On each side of a rack-mounted unit, a loose bracket strip, 2 mm thick, 39.3 mm high and 412 mm long, must slide lengthwise and come right out to the rear, while this part keeps it from dropping or falling outward. The part sits on the frame's flat outer face, 219.5 mm from the rack's mid-plane, and must stay inside 225 mm and within the frame's 43.5 mm height; a neck on the strip, 32.5 mm high, has to pass outward through it. Four M3 screws go in through it at 580 and 594 mm behind the front posts, 9 mm above and below mid-height, under the strip's path. The strip's rear end is fixed to a post 600 to 798 mm back, where it starts 190 to 388 mm behind the front posts, and it carries up to 58 N up or down. The yearly need is 8,000.

Only 5.5 mm of depth is free, so the guide is one strip of 1.2 mm mild steel with both long edges hemmed over. Back, gap and lip add up to 5.0 mm.

The gap is 2.6 mm, which leaves 0.3 mm on each face of the 2 mm strip before coating. The hems overlap the strip's edges and leave an opening 33.5 mm high for the 32.5 mm neck.

The guide runs from 166.5 to 600 mm behind the front posts. With the post at 798 mm, it still holds 212 mm of the strip. The four screw holes are countersunk 0.7 mm deep for small M3 heads, so the strip passes over them. The piece is blanked flat, hemmed, spot-welded to the frame and powder-coated with it.

The part in FreeCAD (millimetres):

```python
"""Guide. Both edges are hemmed over the rear bracket."""

import FreeCAD as App
import Part
from FreeCAD import Vector

HEIGHT = 43.5
MID = HEIGHT / 2
SHEET = 1.2
CLEAR_D = 3.2
SINK_D = 4.6
FRAME_Y = 219.5
GUIDE_X, GUIDE_END, GUIDE_GAP, GUIDE_LIP = 166.5, 600, 2.6, 5
SIDES = (1, -1)

# Height first, then length
GUIDE_SCREWS = [(s * 9, x) for x in (580, 594) for s in SIDES]

deep = GUIDE_GAP + 2 * SHEET
length = GUIDE_END - GUIDE_X
middle = Vector(GUIDE_X, FRAME_Y + deep / 2, 0)


def slot(height, width):
    """Upright bar with round edges, along the whole guide."""
    r = width / 2
    z = height / 2 - r
    a = middle + Vector(0, -r, -z)
    b = middle + Vector(0, r, -z)
    c = middle + Vector(0, r, z)
    d = middle + Vector(0, -r, z)
    bottom = middle + Vector(0, 0, -height / 2)
    top = middle + Vector(0, 0, height / 2)
    wire = Part.Wire([
        Part.Arc(a, bottom, b).toShape(),
        Part.LineSegment(b, c).toShape(),
        Part.Arc(c, top, d).toShape(),
        Part.LineSegment(d, a).toShape(),
    ])
    return Part.Face(wire).extrude(Vector(length, 0, 0))


opening = Part.makeBox(
    length, deep / 2, 2 * (MID - GUIDE_LIP),
    middle - Vector(0, 0, MID - GUIDE_LIP),
)

guide = slot(HEIGHT, deep).cut(slot(HEIGHT - 2 * SHEET, GUIDE_GAP)).cut(opening)

# For M3 screws with small flat heads.
sink = (SINK_D - CLEAR_D) / 2
along_y = Vector(0, 1, 0)
for z, x in GUIDE_SCREWS:
    guide = guide.cut(
        Part.makeCylinder(CLEAR_D / 2, SHEET, Vector(x, FRAME_Y, z), along_y)
    )
    guide = guide.cut(
        Part.makeCone(
            CLEAR_D / 2, SINK_D / 2, sink,
            Vector(x, FRAME_Y + SHEET - sink, z), along_y,
        )
    )

result = guide.removeSplitter()
Part.show(result)
```
